Lower half of a grill's plug-in controller, 30,000 a year. x runs outward along the plug-in axis, z 0 is the joint; mm.
- The upper half's plan: nose 67 wide from x 42 to 71, then body 70 wide, narrowing to 58 at x 148.
- The nose enters a socket whose floor is at z -9.9.
- Pins of 4 at y -15, 15 and 26.5 enter contacts that start at x 50.5, 14 long, 6.7 wide, reaching down to z -4.5.
- Thermostat 24 x 20 x 14, centred at x 97; its 6 probe leaves along y 0 and needs a seal.
- Cord 7, with a 9 sleeve at x 148; a pull must not reach the wires.
- A lamp stands at (82.5, -21), z 0.
- 2.9 tapping screws.
- Mains; 8 from contacts to the nose's face.
- Nose up to 223 °C, the rest about 100. Splashing water.

The nose's 223 °C decides the material: phenolic filled with glass and minerals, good for 230 °C and a sound insulator, compression-moulded and parted at the joint.

Everything is laid in from above. Three pockets hold the contacts 8.5 mm behind the nose's face, with 4.6 mm ways for the pins. A cradle holds the thermostat, and the lower half of a groove round the probe squeezes an O-ring of 1.5 mm cord by a fifth. A post carries the lamp.

At the cord's end a thin bar with the lower half of a 5.8 mm opening pinches the 7 mm cord, so a pull stops there.

Walls are 3 mm, 2.4 mm where the nose runs into the body. A lip 2 mm high stands up inside the upper half, so splashes meet a step in the joint. Water that still gets in leaves by a 5.2 mm drain near the cord. Four screws enter from below with their heads sunk; a fifth bites into the nose from above.

The model, in FreeCAD:

```python
"""Case bottom."""

import math

import FreeCAD as App
import Part
from FreeCAD import Vector

PIN_D = 4
PIN_Y = 15
EARTH_Y = 26.5
PROBE_D = 6
SHROUD_X = (5, 65, 71)
NOSE_X, NOSE_W, NOSE_H = 42, 67, 9.4
CASE_END, CASE_W, CASE_END_W, CASE_H, CASE_WALL = 148, 70, 58, 10.5, 3
CASE_SCREWS = [(x, side * y) for x, y in ((100, 25.5), (135, 11)) for side in (-1, 1)]
CASE_SCREW_Z, NOSE_SCREW, LAP, CASE_DRAIN = -3, (48, -28, 3.3), 2, (139, 20)
CREEPAGE = 8.5  # from a contact to the face of the nose
CONTACT_X = NOSE_X + CREEPAGE
CONTACT_L = 14
CONTACT_Z = -4.5
CONTACT_BACK = 3.1
CONTACT_YS, PIN_WAY, PROBE_WAY = (-PIN_Y, PIN_Y, EARTH_Y), PIN_D + 0.6, PROBE_D + 1
NOSE_ROOM = CONTACT_X + CONTACT_L + 2.5
GLAND_DEPTH = 1.2
GLAND_W = 2
PROBE_SEAL_X = 58
STAT = (24, 20, 14)
KNOB_X = 97
LAMP_AT = (82.5, -21)
CORD_D, CORD_SQUEEZE, SLEEVE_D = 7, 1.2, 9


def slope(angle):
    return math.tan(math.radians(angle))


def peg(points, d, start, end, draft=1):
    """Round bosses or core pins, d across at their start."""
    height = abs(end - start)
    up = Vector(0, 0, 1 if end > start else -1)
    pegs = []
    for x, y in points:
        at = Vector(x, y, start)
        cone = Part.makeCone(d / 2, d / 2 - height * slope(draft), height, at, up)
        # The seam faces the middle of the case, where the bar covers it
        pegs.append(cone.rotated(at, Vector(0, 0, 1), -90 if y > 0 else 90))
    return pegs


def rod(d, start, end, ys=(0,)):
    """Cylinders along x."""
    return [
        Part.makeCylinder(d / 2, end - start, Vector(start, y, 0), Vector(1, 0, 0)) for y in ys
    ]


def outline(corners, z=0):
    """A closed wire, counterclockwise round corners given as (x, y, radius)."""
    points = [Vector(x, y, z) for x, y, r in corners]
    bends = []
    for i, (x, y, r) in enumerate(corners):
        before = (points[i] - points[i - 1]).normalize()
        after = (points[(i + 1) % len(points)] - points[i]).normalize()
        turn = before.getAngle(after)
        reach = r * math.tan(turn / 2)
        start, end = points[i] - before * reach, points[i] + after * reach
        arc = None
        if r:
            centre = start + Vector(-before.y, before.x, 0) * r
            first = math.atan2(-before.x, before.y)
            circle = Part.Circle(centre, Vector(0, 0, 1), r)
            arc = Part.ArcOfCircle(circle, first, first + turn).toShape()
        bends.append((start, end, arc))
    edges = []
    for i, (start, end, arc) in enumerate(bends):
        edges.append(Part.LineSegment(bends[i - 1][1], start).toShape())
        if arc:
            edges.append(arc)
    return Part.Wire(edges)


def block(x, y, length, width, start, end, draft, r=0):
    """A drafted block centred on x, y, with its full size at its start."""
    sections = []
    for z, narrow in ((start, 0), (end, abs(end - start) * slope(draft))):
        dx, dy = length / 2 - narrow, width / 2 - narrow
        radius = r - narrow if r else 0
        corners = [(x - dx, y - dy), (x + dx, y - dy), (x + dx, y + dy), (x - dx, y + dy)]
        sections.append(outline([(cx, cy, radius) for cx, cy in corners], z))
    return Part.makeLoft(sections, True, True)


def round_bottom(shape, r):
    """Fillet all round the lowest face."""
    bottom = min(shape.Faces, key=lambda face: face.CenterOfMass.z)
    return shape.makeFillet(r, bottom.Edges)


def case_plan(inset=0, narrow=0, z=0):
    """The outline of the case, with each of its sides moved in by narrow."""
    front, side, end = SHROUD_X[2] - 0.3 + inset, CASE_W / 2 - inset, CASE_END_W / 2 - inset
    bend, back = KNOB_X + 15, CASE_END - inset
    lean = (end - side) / (back - bend)
    stretch = math.hypot(1, lean)
    half = [
        (front + narrow, side - narrow, 4 - inset - narrow),
        (bend + narrow * (stretch - 1) / lean, side - narrow, 60 - narrow),
        (back - narrow, end - narrow * (stretch + lean), 12 - inset - narrow),
    ]
    return outline([(x, -y, r) for x, y, r in half] + half[::-1], z)


def lap_plan(inset):
    """The case and the back of the nose, as high as the lip."""
    width = NOSE_W - 2 * inset
    nose = Part.makeBox(12, width, LAP, Vector(NOSE_ROOM, -width / 2, 0))
    return Part.Face(case_plan(inset)).extrude(Vector(0, 0, LAP)).fuse(nose)


floor = CASE_WALL - CASE_H
front = SHROUD_X[2]
bar_x, bar_y = CASE_SCREWS[-1]

case = Part.makeLoft([case_plan(), case_plan(0, CASE_H * slope(2), -CASE_H)], True, True)
case = round_bottom(case, 3)
nose = block((NOSE_X + front + 8) / 2, 0, front + 8 - NOSE_X, NOSE_W, 0, -NOSE_H, 1, 4)
nose = round_bottom(nose, 3.5)
room = Part.makeLoft(
    [case_plan(CASE_WALL), case_plan(CASE_WALL, -floor * slope(2), floor)], True, True
)
case = case.fuse(nose).cut(room)
case = case.cut(block(NOSE_ROOM + 7, 0, 14, NOSE_W - 2 * CASE_WALL, 0, -(NOSE_H - 2.4), 2))

# Cradle for the thermostat, screw bosses, and the bar between the rear ones that clamps the cord
cradle = block(KNOB_X, 0, STAT[0] + 6, STAT[1] + 6, floor, -4.5, 2, 2)
bar = block(bar_x, 0, 3, 2 * bar_y, floor, 0, 2)
case = case.fuse([cradle, bar] + peg(CASE_SCREWS, 9.5, floor, 0, 2))
case = case.cut(
    [block(KNOB_X, 0, STAT[0] + 0.4, STAT[1] + 0.4, 0, -STAT[2] / 2, 0.5)]
    + rod(PROBE_WAY, NOSE_X, NOSE_ROOM + 1)
    + rod(PROBE_D + 2 * GLAND_DEPTH, PROBE_SEAL_X - GLAND_W / 2, PROBE_SEAL_X + GLAND_W / 2)
    + rod(CORD_D - CORD_SQUEEZE, bar_x - 3, bar_x + 3)
    + rod(SLEEVE_D, CASE_END - 4, CASE_END)
)

# A pocket for each contact, with a long way for its pin in front and a slot for its wires behind
pockets = [
    block(
        CONTACT_X + CONTACT_L / 2 + 0.1,
        y,
        CONTACT_L + 0.8,
        2 * CONTACT_BACK + 1.4,
        0,
        CONTACT_Z,
        1,
    )
    for y in CONTACT_YS
]
case = case.cut(
    pockets
    + rod(PIN_WAY, NOSE_X, CONTACT_X, CONTACT_YS)
    + rod(PIN_WAY, CONTACT_X + CONTACT_L, CONTACT_X + CONTACT_L + 4, CONTACT_YS)
)

# The lip that the lower half stands up inside the upper, from within the socket round to the cord
cord_gap = Part.makeBox(10, SLEEVE_D + 6, LAP, Vector(CASE_END - 5, -(SLEEVE_D + 6) / 2, 0))
lap = lap_plan(CASE_WALL / 2 + 0.05).cut(lap_plan(CASE_WALL)).cut(cord_gap)

case = case.fuse(lap)
case = case.fuse(peg([LAMP_AT], 4, floor, 0, 2))  # the lamp stands on this
case = case.cut(peg(CASE_SCREWS, 6.2, -CASE_H, CASE_SCREW_Z))
case = case.cut(
    peg(CASE_SCREWS, 3.3, 0, CASE_SCREW_Z)
    + peg([NOSE_SCREW[:2]], 2.5, 0, 1.8 - NOSE_H, 0.5)
    + peg([CASE_DRAIN], 5.2, floor, -CASE_H)
)

result = case.removeSplitter()
Part.show(result)
```
